One bay in the rear wall of a machine enclosure is to be closed, with a connection for dust extraction.

Datum: bay centre, on top of the floor strip; depths run inwards from the panel's outer face.
- The bay is 860 mm wide. The upper rail's top lies 3,538 mm up.
- Strip and rail have M6 threads at x ±300, 60 mm deep. The frame's tubes begin 30 mm deep.
- Studs with M6 threads stand at x ±390, 1,490 mm up, their ends 2 mm deep.
- A 100 mm duct spigot passes through at x 343 toward the machine's middle, 423 mm up. It has a 140 mm square flange with M6 threads on a 120 mm square.
- It must not drum or bow when leaned on.
- Frame positions vary by about a millimetre. Indoor dust; 12 a year.

A plain sheet this tall would drum, so the panel is a shallow pan: 2 mm DC01, laser-cut, folded on all four sides and powder-coated. With its stiffeners it weighs about 60 kg, a lift for three.

It is 858 mm wide, leaving 1 mm at each side of the bay, and 3,540 mm high, so that its top flange lies on the rail. The top and bottom flanges are 82 mm deep to reach past the screw line at 60 mm. The side ribs are 28 mm, as the frame begins at 30.

Ribs that low would still bow over 3.5 m. Two screws into the studs cut the longest span to 2.05 m, and bending falls with the cube, about five times. All frame holes are 9 mm for M6, which takes up the frame's error under flanged heads.

The spigot has a 102 mm hole and four 6.6 mm holes.

With ribs and studs alone, the panel would drum and bow: the sheet between the ribs would be free over 0.86 by 2.05 m, with a first mode near 8 Hz. A 200 N push at its middle would move it about 10 mm, half in the ribs and half in the sheet. So two upright top-hat stiffeners of 1 mm DC01, 25 mm deep and 3,500 mm long, are glued inside at x ±140 with elastic adhesive. That is done after powder coating, as the oven would spoil the adhesive. Each has a 3 mm rubber pad against the tube that carries the studs: 2 + 25 + 3 mm reach it at 30, and the adhesive's half millimetre presses the pad on.

The same push now moves the panel about 3 mm. Each stiffener takes 100 N and, with the sheet's help through the soft adhesive, has a second moment of about 22,000 mm⁴: 100 × 2,050³ / (48 × 210,000 × 22,000) is 3.9 mm, of which about two thirds remain, 2.6 mm, because it runs on past its pad. The sheet between the stiffeners adds about 0.5 mm. The sheet's fields are now at most 0.29 m wide, with a first mode near 60 Hz, which the adhesive damps. The panel as a whole still sways near 13 Hz when struck, too low to hear.

The model, in build123d:

```python
"""Left rear panel: x toward the machine's middle, y up, z inwards from the outer face.

The origin is the panel's centre, 1770 above the floor strip's top; heights in the constants count from the floor, 10 below that top.
"""

from build123d import *

RIGHT = (1, 0, 0)
REAR = (0, 1, 0)
FRONT = (0, -1, 0)
UP = (0, 0, 1)
CLEAR = {3: 3.4, 4: 4.5, 5: 5.5, 6: 6.6, 8: 9, 10: 11, 12: 13.5, 16: 17.5}  # ISO 273 medium
LONG_BEND = 6  # inside radius of long bends, which take a wide die
WIDTH = 4900
HEIGHT = 4450
BAND_H, POST_W, SETBACK, SEAM, SHEET = 900, 330, 20, 2, 2
BAND_Z = HEIGHT - BAND_H
OPENING_W = 2520
FLANK_W = (WIDTH - OPENING_W) / 2 - POST_W
FLANK_X = (OPENING_W + FLANK_W) / 2
PANEL_FLANGE = 102
PANEL_RIB = 48
PANEL_SCREW_X = 300
FRAME_IN = 80
STRIP_T = 10
PANEL_H, PANEL_Z = BAND_Z - STRIP_T, (BAND_Z + STRIP_T) / 2
DUST_D = 100
DUST_AT = (1347, 433)
WAIST_Z = 1500
STUD_IN = 40
HAT_X, HAT_L, HAT_W, HAT_H, HAT_T, HAT_FOOT = 140, 3500, 40, 25, 1, 20  # top-hat stiffeners, glued in after powder coating
PAD_W, PAD_T = 30, 3  # rubber, between each stiffener and the tube that carries the studs


def at(x=0, y=0, z=0, up=UP, along=None):
    """A place whose own z points along up and whose own x points along along."""
    return Location(Plane((x, y, z), x_dir=along or (REAR if abs(up[0]) == 1 else RIGHT), z_dir=up))


def row(count, pitch, middle=0):
    return [middle + (k - (count - 1) / 2) * pitch for k in range(count)]


def corners(w, h, x=0, y=0):
    return [(u, v) for u in row(2, w, x) for v in row(2, h, y)]


def holes(d, depth, mouths, face=UP):
    """Holes that start at mouths, on a face that looks along face."""
    with Locations(*[at(*m, up=face) for m in mouths]):
        Cylinder(d / 2, depth, align=(Align.CENTER, Align.CENTER, Align.MAX), mode=Mode.SUBTRACT)


def rectangle(w, h, r=0, x=0, y=0):
    with BuildSketch(mode=Mode.PRIVATE) as sketch:
        with Locations((x, y)):
            RectangleRounded(w, h, r) if r else Rectangle(w, h)
    return sketch.sketch


def outline(points, r=0):
    turning = sum(a[0] * b[1] - b[0] * a[1] for a, b in zip(points, points[1:] + points[:1]))
    with BuildSketch(mode=Mode.PRIVATE) as sketch:
        Polygon(*(points if turning > 0 else points[::-1]), align=None)
        if r:
            fillet(sketch.vertices(), r)
    return sketch.sketch


def pan(w, h, t, flanges, r=None, mitred=False):
    """A sheet of w x h outside, folded up at its +x, +y, -x and -y edges; the y flanges may be mitred."""
    bend = t + (r or t)
    extrude(rectangle(w - 2 * bend, h - 2 * bend), t)
    for k, height in enumerate(flanges):
        reach, half = (w / 2, h / 2 - bend) if k % 2 == 0 else (h / 2, w / 2 - bend)
        cut = height - 2 * bend if mitred and k % 2 else 0
        turn = Rot(0, 0, 90 * k)
        root = turn * Plane.YZ.offset(reach - bend).location * rectangle(2 * half, t, y=t / 2)
        revolve(root, Axis((reach - bend, 0, bend), FRONT).located(turn), 90)
        edge = [(half, bend), (half, 2 * bend), (half - cut, height)] if cut else [(half, bend), (half, height)]
        extrude(turn * Plane.YZ.offset(reach - t).location * outline(edge + [(-u, v) for u, v in edge[::-1]]), t)


def panel(w, h, setback, screw_xs):
    """An enclosure pan: ribs at its sides, screw flanges above and below."""
    pan(w - SEAM, h, SHEET, [PANEL_RIB - setback, PANEL_FLANGE - setback] * 2, LONG_BEND, mitred=True)
    holes(CLEAR[8], h, [(x, h / 2, FRAME_IN - setback) for x in screw_xs], REAR)


def union_screws(d):
    return corners(d + 20, d + 20)


def union_holes(d, x, z):
    holes(d + 2, SHEET, [(x, z - PANEL_Z, SHEET)])
    holes(CLEAR[6], SHEET, [(x + u, z + v - PANEL_Z, SHEET) for u, v in union_screws(d)])


def stud_holes(w):
    holes(CLEAR[8], SHEET, [(x, WAIST_Z - PANEL_Z, SHEET) for x in row(2, w - 2 * STUD_IN)])


def stiffener(x):
    """A top-hat stiffener and its rubber pad, drawn as one with the panel; its bends, 1 mm inside, are drawn sharp."""
    half, top = HAT_W / 2, SHEET + HAT_H
    side = [(half - HAT_T, top - HAT_T), (half - HAT_T, SHEET), (half + HAT_FOOT, SHEET), (half + HAT_FOOT, SHEET + HAT_T), (half, SHEET + HAT_T), (half, top)]
    section = outline([(x + u, v) for u, v in side] + [(x - u, v) for u, v in side[::-1]])
    extrude(Plane.XZ * section, HAT_L / 2, both=True)
    extrude(Plane.XY.offset(top) * rectangle(PAD_W, PAD_W, x=x, y=WAIST_Z - PANEL_Z), PAD_T)


with BuildPart() as part:
    panel(FLANK_W, PANEL_H, SETBACK, row(2, 2 * PANEL_SCREW_X))
    stud_holes(FLANK_W)
    union_holes(DUST_D, FLANK_X - DUST_AT[0], DUST_AT[1])
    for x in row(2, 2 * HAT_X):
        stiffener(x)

result = part.part
```
